A thin cover closes the left flank of a quadcopter's body against grass and fingers. Take x from the centreline, y from the middle between the rotors (tail positive) and z from the ground. The top plate's underside is at z 25. A metal beam offers 2 mm holes, through 2.8 mm of metal, in its outer face at x 25.2, at y -23.5 and -0.5, z 13.5. From y 3 to 37 the beam stands further out, up to z 16, above an arm. Ahead of y -27.5 it stands at x 27, above the front arm, whose motor leads come out through it ahead of y -35.5, up to z 13.4. From z 16 up, a shoulder moulding fills the flank ahead of y -25.9; its rear end leans forward above z 21. Toward the rear, a 5 mm post stands at (14, 55.5). The tail's moulding begins at y 59.3, and a part of it reaches forward to y 52 at x 17.5, from z 18.5 up to the plate.

A row of lights 18 mm long at y -12, on a 0.8 mm board from z 7 to 15, whose upper half lies on the beam's outer face, must shine out. A board at z 15, whose edge is at x 17 from y 37 to 52, has a button to be pressed from outside; the opening must also pass a USB-C plug of 12.35 x 6.5 mm, so that both flanks match. It meets only knocks and handling. 3,000 a year.

The cover has to bend in a knock and spring back, so it is moulded in TPU with a wall of 1.5 mm, measured across the craft. Where it slants inward toward the tail, about 1.1 mm is left.

The front part runs at x 28.7, outside the lights; the rear comes in to x 19.2, close to the board's edge, so the button is within reach. The lower edge steps up over the beam, the arms and the front leads. The top stops 0.1 mm under the plate as far back as y 49; from y 52 it is 2.1 mm under, and the tail's moulding lies behind that gap. Ahead of y -25.7 only a low strip runs on, 0.1 mm under the shoulder.

Two 3 mm bosses end in barbed pegs that push into the beam. At the rear a closed eye of 5.1 mm bore takes the post. The pegs go in sideways, so the panel is pushed on first and the post is then put down through the eye. The panel can't be pulled off there while the post stands, and the post must come out before a panel is changed.

A slot of 20 x 1.6 mm shows the lights. The window, 15.6 x 8.9 mm, is 3.2 mm longer and 2.4 mm higher than the plug.

CAD program (build123d, mm):

```python
"""Left side panel."""

import functools
import math
from build123d import *

PLATE_Z, PLATE_T = 2.5, 2.5
ARM_Z, ARM_T = PLATE_Z + PLATE_T, 6
ARM_TOP = ARM_Z + ARM_T
BEAM_TOP = ARM_TOP + 5
TOP_Z = 25
DRAFT = 1
LONG_POST = (14, 55.5)
POST_D = 5
BEAM_WAIST = 25.2
PEG_D, PEG_L, PEG_GRIP, BARB = 2, 2.5, 0.1, 0.2  # the shank is PEG_GRIP thicker than its hole; the barb is BARB larger than the hole in radius, and is squeezed in it
PANEL_PEGS, PANEL_PEG_Z = [-23.5, -0.5], 13.5
PANEL_X, PANEL_T, PANEL_TOP, PANEL_END, PANEL_LEAN = 28.7, 1.5, TOP_Z - 0.1, 59.1, 4.3
PANEL_RUN = [(-44, 0, PANEL_LEAN), (19, 0, PANEL_LEAN), (35.5, 1.6, 2.3), (44, 9.5, 0.1), (60, 9.5, 0.1)]  # y, how far the wall is set in, and how far its top leans in
PANEL_SECTION, PANEL_CROWN = [(-1.7, 2.7), (0, 12), (0, 21)], 26  # offset in x, z; the height at which the lean is given
PANEL = [(-42, 15.9), (-25.7, 15.9), (-25.7, 21.1), (-28.6, PANEL_TOP), (49, PANEL_TOP), (52, 22.9), (PANEL_END, 22.9), (PANEL_END, ARM_Z + 0.2), (42, ARM_Z + 0.2), (37.6, 11), (37.6, BEAM_TOP + 0.2), (2.7, BEAM_TOP + 0.2), (2.7, 8), (1, 6), (-27.5, 6), (-30, ARM_TOP + 0.2), (-33.5, ARM_TOP + 0.2), (-35, 13.6), (-42, 13.6)]
LIGHT_SLOT, PANEL_WINDOW = (-11, 9.3, 20, 1.6), (47.7, 17.25, 15.6, 8.9)  # y, z, length, height; the window passes a USB-C plug of 12.35 x 6.5
EYE_BORE, EYE_WALL, EYE_ROOT_X, EYE_TOP = POST_D + 0.1, 1.05, 17.8, 11.5  # the panel's closed eye round the long standoff
CUT = Mode.SUBTRACT


def level(z):
    return Plane.XY.offset(z)


def side(x):
    return Plane.YZ.offset(x)


def across(y):
    return Plane.XZ.offset(-y)


def rectangle(x0, x1, y0, y1, r=0):
    return [(x0, y0, r), (x1, y0, r), (x1, y1, r), (x0, y1, r)]


def anticlockwise(points):
    area = sum(p[0] * q[1] - q[0] * p[1] for p, q in zip(points, points[1:] + points[:1]))
    return points if area > 0 else points[::-1]


def corners(points):
    """Each corner with the unit ways to the corner before and after it, and its radius."""
    points = anticlockwise(list(points))
    spots = [Vector(*p[:2]) for p in points]
    for k, (point, spot) in enumerate(zip(points, spots)):
        yield spot, (spots[k - 1] - spot).normalized(), (spots[(k + 1) % len(spots)] - spot).normalized(), point[2] if len(point) > 2 else 0


def inset(points, by):
    """The same outline, moved inward."""
    moved = []
    for spot, back, on, r in corners(points):
        first, second = Vector(back.Y, -back.X), Vector(-on.Y, on.X)
        spot += (first + second) * (by / (1 + first.dot(second)))
        moved.append((spot.X, spot.Y, r and max(r - math.copysign(by, by * on.cross(back).Z), 0.3)))
    return moved


def rounded(points):
    """For each (x, y) corner its point or, if a third number rounds it, the start, middle and end of its arc."""
    turns = []
    for spot, back, on, r in corners(points):
        half = math.radians(back.get_angle(on)) / 2
        reach = r / math.tan(half)
        turns.append((spot + back * reach, spot + (back + on).normalized() * (r / math.sin(half) - r), spot + on * reach) if r else (spot,))
    return turns


def outline(points, plane=Plane.XY):
    """A sketch through such corners."""
    turns = rounded(points)
    with BuildSketch(plane) as sketch:
        with BuildLine():
            for turn, following in zip(turns, turns[1:] + turns[:1]):
                if len(turn) == 3:
                    ThreePointArc(*turn)
                Line(turn[-1], following[0])
        make_face()
    return sketch.sketch


def drafted(points, start, end, plane=level, angle=DRAFT):
    """The two sketches of a wall that narrows from start to end."""
    return [outline(inset(points, 0), plane(start)), outline(inset(points, abs(end - start) * math.tan(math.radians(angle))), plane(end))]


def circles(points, d, plane=Plane.XY):
    with BuildSketch(plane) as sketch:
        with Locations(*points):
            Circle(d / 2)
    return sketch.sketch


def turned(points):
    """A half section (radius, z), to be revolved about z."""
    return outline(points, Plane.XZ)


def peg():
    """A barbed peg that points down from z = 0."""
    r, shank = PEG_D / 2, (PEG_D + PEG_GRIP) / 2
    with BuildPart() as part:
        revolve(turned([(0, 0), (shank, 0), (shank, 1.1 - PEG_L), (r + BARB, 0.9 - PEG_L), (r - BARB, -PEG_L), (0, -PEG_L)]), Axis.Z)
    return part.part


def panel_face(shift, run=PANEL_RUN, beyond=0):
    """Sections of all that lies inboard of the side panel's outer face, moved by shift, and carried on above and below by beyond."""
    sketches = []
    for y, step, lean in run:
        face = [(PANEL_X - step + dx + shift, z) for dx, z in (*PANEL_SECTION, (-lean, PANEL_CROWN))]
        if beyond:
            face = [(face[0][0], face[0][1] - beyond), *face, (face[-1][0], face[-1][1] + beyond)]
        sketches.append(outline([(0, face[0][1]), *face, (0, face[-1][1])], across(y)))
    return sketches


@functools.cache
def make_left_side_panel():
    with BuildPart() as part:
        loft(panel_face(0), ruled=True)
        loft(panel_face(-PANEL_T), ruled=True, mode=CUT)
        extrude(outline(PANEL, side(0)), 40, mode=Mode.INTERSECT)
        with BuildSketch(side(0)):
            with Locations(LIGHT_SLOT[:2]):
                SlotOverall(*LIGHT_SLOT[2:])
            with Locations(PANEL_WINDOW[:2]):
                RectangleRounded(*PANEL_WINDOW[2:], 0.8)
        extrude(amount=40, mode=CUT)
        pegs = [(y, PANEL_PEG_Z) for y in PANEL_PEGS]
        extrude(circles(pegs, 3, side(BEAM_WAIST)), PANEL_X - PANEL_T - BEAM_WAIST + 0.2)
        with Locations(side(BEAM_WAIST)):
            with Locations(*pegs):
                add(peg())
        (x, y), r = LONG_POST, EYE_BORE / 2 + EYE_WALL
        loft(drafted(rectangle(y - r, PANEL_END, ARM_Z + 0.2, EYE_TOP), EYE_ROOT_X, x - r, side), ruled=True)
        for hand in (1, -1):
            extrude(outline([(x - r, y + hand * 1.6), (x - r, y + hand * r), (x - 1.6, y + hand * r)]), EYE_TOP, mode=CUT)
        extrude(circles([LONG_POST], EYE_BORE), EYE_TOP + 1, mode=CUT)
    return part.part


result = make_left_side_panel()
```
